- Holds a small solar panel on a forked stalk, so that it can be tilted by hand and stays there.
- Datum: the fork's axis is X; the cells face +Z.
- Fork: 4.2 mm wide along X, centred on X 0, with a 2.45 mm sprung bore and a 2.2 mm mouth. Its corners sweep a 3.1 mm radius.
- Panel: 40 x 32 x 2.7 mm, 6 g, on two foam pads of 20 x 5.5 x 1 mm.
- Under the panel, centred on X 16.2, Y -1.2, hangs a socket 6 x 6 x 3.7 mm. Its plug enters from -Y and must pull out by hand.
- Outdoors in dry sun, to 50 °C in the air.
- 100,000 a year.

A shallow ABS dish, 43.5 x 35 mm, moulded bottom up. The recess is 0.6 mm larger than the panel each way, and the floor is 1.2 mm thick.

The fork needs something to snap on, so a 2.6 mm bar crosses a window in the floor. It is 0.15 mm over the fork's bore, and that squeeze holds the tilt. The window is 4.6 mm wide for the 4.2 mm fork. The bar's lugs are cored from above, so they do not sink. With the panel's back 4.9 mm above the axis, the fork's 3.1 mm sweep stays clear.

Low raised fields show where the pads go, and two ledges stop 0.15 mm under the panel's far end, so a press there cannot peel it. A pocket encloses the socket on three sides and below, and a slot ahead of it lets the plug in.

CAD program (CadQuery, mm):

```python
"""Tray. Drawn about its bar, which lies along X, with the cells toward +Z."""

from math import radians, tan
import cadquery as cq

WALL = 1.2
RIB = 1.0
DRAFT, SEAT_DRAFT = 1.5, 0.6  # degrees
SHUT_OFF = 4  # degrees, where steel shuts on steel
GAP = 0.15  # between faces that pass each other
ROOT_R = 0.4  # inside corners
BAR_D = 2.6
TRAY_L, TRAY_W, TRAY_R, TRAY_EDGE = 43.5, 35, 2, 0.3
TRAY_BOTTOM, TRAY_TOP = 2.5, 6.4
TRAY_FLOOR = TRAY_BOTTOM + WALL
BAR_WINDOW, LUG_L, LUG_W = (4.6, 8.5), 18, 4
TRAY_SLOT, TRAY_SLOT_X = (24, 6.3), -14.7
POCKET_X, POCKET_W, POCKET_Y, POCKET_BOTTOM = 16.2, 6.5, (-4, 2.7), -1.6  # houses the socket
PAD, PAD_CORNER, PAD_Y, PAD_T, PAD_SEAT = (20, 5.5), 1, 11.3, 1, 0.2  # each pad lies on a raised field
LEDGE, LEDGE_Y = (2, 1), 10.5  # two ribs under the panel's free end
PANEL_L = 40
PANEL_W = 32
PANEL_ROOM = 0.6  # in the recess, for a board that is cut 0.2 large
PANEL_Z = TRAY_FLOOR + PAD_SEAT + PAD_T
PLUG_WAY = 18


def block(length, width, root, tip, draft=DRAFT, corner=0.0):
    """A rectangular block with draft, of this size at its root and narrowing toward its tip."""
    sections = []
    for z, less in ((root, 0), (tip, abs(tip - root) * tan(radians(draft)))):
        section = cq.Sketch().rect(length - 2 * less, width - 2 * less)
        if corner:
            section = section.vertices().fillet(corner - less)
        sections.append(section.moved(cq.Location(cq.Vector(0, 0, z))))
    return cq.Workplane("XY").placeSketch(*sections).loft(ruled=True)


pocket_l, pocket_y = POCKET_Y[1] - POCKET_Y[0], sum(POCKET_Y) / 2

tray = block(TRAY_L, TRAY_W, TRAY_TOP, TRAY_BOTTOM, corner=TRAY_R)
tray = tray.faces("<Z").edges().fillet(0.5)
tray = tray.faces(">Z").edges().fillet(TRAY_EDGE)

lug = block(LUG_L, LUG_W + 0.2, TRAY_BOTTOM, -LUG_W / 2, corner=1.5)
tray = tray.union(lug.faces("<Z").edges().fillet(1.2))

pocket = block(POCKET_W + 2 * WALL, pocket_l + WALL, TRAY_BOTTOM, POCKET_BOTTOM, SHUT_OFF, 0.5)
tray = tray.union(pocket.translate((POCKET_X, pocket_y + WALL / 2, 0)))

recess = block(PANEL_L + PANEL_ROOM, PANEL_W + PANEL_ROOM, TRAY_TOP, TRAY_FLOOR, corner=0.7)
tray = tray.cut(recess.faces("<Z").edges().fillet(ROOT_R))

field = block(PAD[0] + PANEL_ROOM, PAD[1] + PANEL_ROOM, TRAY_FLOOR, TRAY_FLOOR + PAD_SEAT, corner=PAD_CORNER)
for way in (-1, 1):
    tray = tray.union(field.translate((0, way * PAD_Y, 0)))

ledge = block(*LEDGE, TRAY_FLOOR, PANEL_Z - GAP)
for way in (-1, 1):
    tray = tray.union(ledge.translate(((LEDGE[0] - PANEL_L - PANEL_ROOM) / 2 - 0.2, way * LEDGE_Y, 0)))

# the lugs are cored from above
core = block(
    (LUG_L - BAR_WINDOW[0]) / 2 - 2 * WALL, LUG_W - 2 * RIB, TRAY_FLOOR, WALL - LUG_W / 2, corner=0.6
)
for way in (-1, 1):
    tray = tray.cut(core.translate((way * (BAR_WINDOW[0] + LUG_L) / 4, 0, 0)))

tray = tray.cut(block(*BAR_WINDOW, TRAY_FLOOR, -LUG_W, SEAT_DRAFT))
bar = cq.Workplane("YZ").circle(BAR_D / 2).extrude((BAR_WINDOW[0] + 0.4) / 2, both=True)
tray = tray.union(bar)

slot = cq.Workplane("XY", origin=(TRAY_SLOT_X, 0, TRAY_FLOOR)).slot2D(*TRAY_SLOT, 90).extrude(-WALL)
tray = tray.cut(slot)

plug_way = block(POCKET_W, PLUG_WAY, TRAY_FLOOR, POCKET_BOTTOM + WALL)
tray = tray.cut(plug_way.translate((POCKET_X, POCKET_Y[1] - PLUG_WAY / 2, 0)))

result = tray
```
